A coater measures film thickness with crystal sensors, each on an arm beside an upright post in the vacuum chamber. We need the level rod that forms the arm.

- At the post a block holds the rod in a reamed 8 mm bore, 20 mm long, with an M5 set screw.
- The sensor's carrier has a reamed 8 mm bore, 26 mm long, with an M3 set screw.
- The user sets the sensor's reach and tilt by hand. The carrier needs at least 50 mm of travel along the rod, and must turn to any angle on it.
- Sensor and carrier weigh about 0.1 kg.
- Conditions: 1e-5 mbar, stray coating from the sources, and regular scouring.
- Two go in each machine, and 30 machines are built a year, so 60 rods.

Reach and tilt are both set by sliding and turning the carrier, so the rod is plain and round from end to end. A flat or a groove would tie the sensor to certain angles.

It is 304 bar, cut to length, ground to 7.96 mm and polished. That leaves 0.04 mm in the reamed 8 mm bores, enough to slide by hand, and coating can be scoured off.

The length is 105 mm. Block and carrier take up 20 + 26 = 46 mm of it, and the other 59 mm are for setting the reach, where 50 were asked.

Strength doesn't decide the thickness. With the carrier at the far end its 1 N acts 72 mm from the block, and 72 N mm on a section of 49.5 mm³ makes 1.5 MPa. The bores set the diameter.

Both ends have a 0.5 mm chamfer, so that they enter the bores easily.

CAD program (OpenSCAD, mm):

```openscad
// Cross rod.

$fn = 96;

POST_D = 8;
POST_FIT = 0.04;  // posts and rods are ground to slide in reamed holes
POST_R = (POST_D - POST_FIT) / 2;
CROSS_ROD_L = 105;
CHAMFER = 0.5;

module rod(r, length, chamfer) {
    rotate_extrude()
        polygon([
            [0, 0],
            [r - chamfer, 0],
            [r, chamfer],
            [r, length - chamfer],
            [r - chamfer, length],
            [0, length]
        ]);
}

rod(POST_R, CROSS_ROD_L, CHAMFER);
```
